- Joins a robot arm's tube to the gearbox that swings it.
- Datum: where the tube's axis crosses the shaft's axis, at right angles.
- Shaft: 16 mm, with a 5 x 5 x 25 key. It comes in from the gearbox side and ends 3 mm past the datum; the key reaches 1 mm past it.
- Tube: aluminium, 30 mm outside, 2 mm wall. It may start 28 mm from the datum.
- Torque 40 N m rated and 70 N m peak, reversing with every pick. Any play is magnified at the arm's far end, 630 mm out.
- Room: screw heads on the gearbox side 21.7 mm from the datum, and a plate 43 mm below the shaft. The arm swings up to 80 degrees either side of level and dips through a notch in the plate, whose edges lie 22 mm from the datum on the gearbox side and 30 mm inward of the shaft.
- The arm must come off the shaft for service.
- Outdoors; 9 a year.

Torque that reverses all day would soon work a plain keyed bore loose, so the hub also clamps the shaft. A 3 mm slit runs from the bore out through the back, and two M6 screws close it, 14 and 3 mm from the datum, where the shaft fills the bore. At 9 kN a screw, friction holds up to 0.15 x 18 000 x 0.016 = 43 N m. That is about the rated torque; the key takes the rest. Slackening the screws frees the arm.

The body is 40 mm square bar in 6061-T6, 94 mm long. Its side stays 1.7 mm clear of the screw heads, and its back corners swing 31 mm from the shaft, above the plate. When the arm points down, the hub's front passes through the plate's notch, 2 mm clear of the edge on the gearbox side.

The tube sits 42 mm deep in a 30.3 mm bore, with 0.15 mm all round for adhesive, and a 6.2 mm cross hole takes a bolt as a second hold. The keyway faces the tube, where nearly 18 mm of solid metal backs it. Bores, slit and cross holes are cut in the sawn bar, which is tumbled and anodised.

The model, in CadQuery:

```python
"""Arm hub. The arm runs along z and the gearbox shaft along y, with its key toward the arm; the slit back is drawn shut on the shaft."""

import cadquery as cq

CLEAR = {3: 3.4, 4: 4.5, 5: 5.5, 6: 6.6, 8: 9, 10: 11, 14: 15.5}  # clearance holes
LEAD_IN = 0.5
SHAFT_D = 16
KEY = 5
KEYWAY_TOP = SHAFT_D / 2 + 2.3
ARM = 630
ARM_SOCKET = 30.3
ARM_HUB, ARM_HUB_BACK, ARM_HUB_FRONT, ARM_START, ARM_BOLT = 40, 24, 70, 28, 50
HUB_SLIT, HUB_PINCH = 3, [(14, -15), (3, -15)]  # y and z of the clamp's screws, over the length that the shaft fills
BAR_D = 12

ARM_HOLES = [(ARM_BOLT - ARM_START, 0, 6.2), (ARM - ARM_START, 90, BAR_D + 0.2)]

shaft = (
    cq.Workplane("XZ")
    .circle(SHAFT_D / 2)
    .extrude(ARM_HUB / 2, both=True)
    .moveTo(0, KEYWAY_TOP / 2)
    .rect(KEY, KEYWAY_TOP)
    .extrude(ARM_HUB / 2, both=True)
    .moveTo(0, -ARM_HUB_BACK / 2)
    .rect(HUB_SLIT, ARM_HUB_BACK)
    .extrude(ARM_HUB / 2, both=True)
)
pinch = cq.Workplane("YZ").pushPoints(HUB_PINCH)
bolt = cq.Workplane("YZ").center(0, ARM_BOLT).circle(ARM_HOLES[0][2] / 2).extrude(ARM_HUB / 2, both=True)

hub = (
    cq.Workplane("XY", origin=(0, 0, -ARM_HUB_BACK))
    .box(ARM_HUB, ARM_HUB, ARM_HUB_BACK + ARM_HUB_FRONT, centered=(True, True, False))
    .faces(">Z")
    .workplane()
    .cskHole(ARM_SOCKET, ARM_SOCKET + 2 * LEAD_IN, 90, depth=ARM_HUB_FRONT - ARM_START)
    .cut(shaft)
    .cut(pinch.circle(CLEAR[6] / 2).extrude(-ARM_HUB / 2))
    .cut(pinch.circle(3).extrude(ARM_HUB / 2))  # M6 in the far half
    .cut(bolt)
)

result = hub
```
